We need the toothed piece that locks a pipette's volume dial, and that also clicks into its two positions. Dimensions are in mm, locked; unlocking lifts it 2. Heights are above the handle's lower rim, depths in front of the dial's axis.

- Dial wheel: 60 teeth, root radius 7, tip radius 7.8, heights 85.5 to 88, upper ends pointed. It may stand between clicks. Its torque is limited to about 100 N·mm.
- Slider that carries the piece: two tongues end at depth 10.9, with 1.1 pegs 2.8 either side, height 87.15, headed over behind.
- Panel: inner radius 13 behind the slider. Below is a track 7.4 wide, floor at depth 12.7, with a bump of radius 0.55 each side, centred 3.74 out at height 79.4.
- Frame deck: face at depth 10.3, heights 78.6 to 81.
- An ejector key passes 4.2 either side.

Sliding force about 4 N. Autoclaved at 121 °C. Yearly need: 20,000.

One moulding does both jobs, as teeth and as detent spring. PEEK keeps its spring after autoclaving and is strong enough for such fine teeth.

Three teeth reach in to radius 7.2 mm and overlap the wheel's by 1.7 mm in height. A 2 mm lift clears them by 0.3 mm. Their lower ends are pointed, so they turn a dial left between clicks to the nearest gap. At 100 N·mm they share 100/7.5 = 13 N.

Two legs hang 6.8 mm down to round knobs of 0.85 mm radius. Each knob must bend inward 0.46 mm to pass its bump, and rests below it when locked and above it when unlocked. The legs taper from 1.2 mm at the root to 0.72 mm. Root strain stays under 1.5 × 1.2 × 0.46/6.8² = 1.8%.

A pad at depth 12.9 mm bears behind the panel, and the frame deck backs the legs with 0.15 mm of play, so a push on the slider cannot tip the teeth out of line.

CAD program (OpenSCAD, mm):

```openscad
// Lock pawl.

$fn = 96;
eps = 0.01;

CLICKS = 60;
CLICK = 360 / CLICKS;
TONGUE_T = 1.5;
TONGUE_H = 86.4;
TONGUE_END = -10.9;
PEG_D = 1.1;
PEG_X = 2.8;
PAWL_FRONT = -12.45;
PAWL_T = 1.7;
KNOB_X = 2.8;
KNOB_R = 0.85;
KNOB_H = 78.4;
LEG_ROOT = TONGUE_H - 1.2;
LEG_DEPTH = 2;
PEG_H = TONGUE_H + TONGUE_T / 2;
LOCK_FLOOR = 81;
LEAF_T = 0.15;
LOCK_H = LOCK_FLOOR + LEAF_T;
LOCK_L = 6.85;
LOCK_R = 7.8;
LOCK_ROOT = 7;
POINT_W = 0.45;  // half width of the point on teeth that slide into mesh
POINT_L = 0.7;   // length of that point
KEY_OUT = 12.9;

back = TONGUE_END + PAWL_T;
low = LOCK_H + LOCK_L - 1.7;

// An upright profile, with x and height as its axes, between two y.
module upright(front, rear) {
    translate([0, rear, 0])
        rotate([90, 0, 0])
            linear_extrude(rear - front)
                children();
}

// A tooth that reaches in to a radius, pointed at its lower end, so that it finds the gap of its mates.
module pointed_tooth(tip, point, end) {
    shoulder = point + POINT_L;
    intersection() {
        translate([0, 0, point - eps])
            linear_extrude(end - point + 2 * eps)
                polygon([[tip, -0.11], [tip + 1.25, -0.41], [tip + 1.25, 0.41], [tip, 0.11]]);
        translate([tip - 2, 0, 0])
            rotate([90, 0, 90])
                linear_extrude(4)
                    polygon([[0, point], [POINT_W, shoulder], [POINT_W, end],
                             [-POINT_W, end], [-POINT_W, shoulder]]);
    }
}

// Three teeth that slide between a wheel's teeth with their pointed ends first.
module catch(tip, toward, point, end) {
    for (k = [-1:1])
        rotate([0, 0, toward + k * CLICK])
            pointed_tooth(tip, point, end);
}

module pegs(d) {
    for (x = [-PEG_X, PEG_X])
        translate([x, PEG_H])
            circle(d = d);
}

// The legs run into the bar at their root by eps.
module legs() {
    leg = LEG_ROOT - KNOB_H;
    translate([-KNOB_X - 0.6, LEG_ROOT])
        square([2 * KNOB_X + 1.2, 1.1]);
    for (x = [-KNOB_X, KNOB_X])
        translate([x, KNOB_H]) {
            circle(KNOB_R);
            polygon([[-0.36, 0], [0.36, 0], [0.6, leg], [0.6, leg + eps], [-0.6, leg + eps], [-0.6, leg]]);
        }
}

// Teeth for the lock wheel, and two tapered spring legs whose knobs ride over the panel's bumps. The frame's deck
// backs the legs and a pad bears behind the panel, so that the slider cannot tip
union() {
    upright(PAWL_FRONT, PAWL_FRONT + LEG_DEPTH)
        legs();
    upright(TONGUE_END, back)
        difference() {
            translate([-PEG_X - 1.2, LEG_ROOT])
                square([2 * PEG_X + 2.4, 2 * (PEG_H - LEG_ROOT)]);
            pegs(PEG_D + 0.1);
        }
    upright(-KEY_OUT, TONGUE_END + eps)
        translate([-1.2, LEG_ROOT])
            square([2.4, 2.9]);
    upright(back - eps, -LOCK_R - 0.3)
        translate([-1.35, low - 0.2])
            square([2.7, 2.8]);
    catch(LOCK_ROOT + 0.2, -90, low, low + 2.4);
}
```
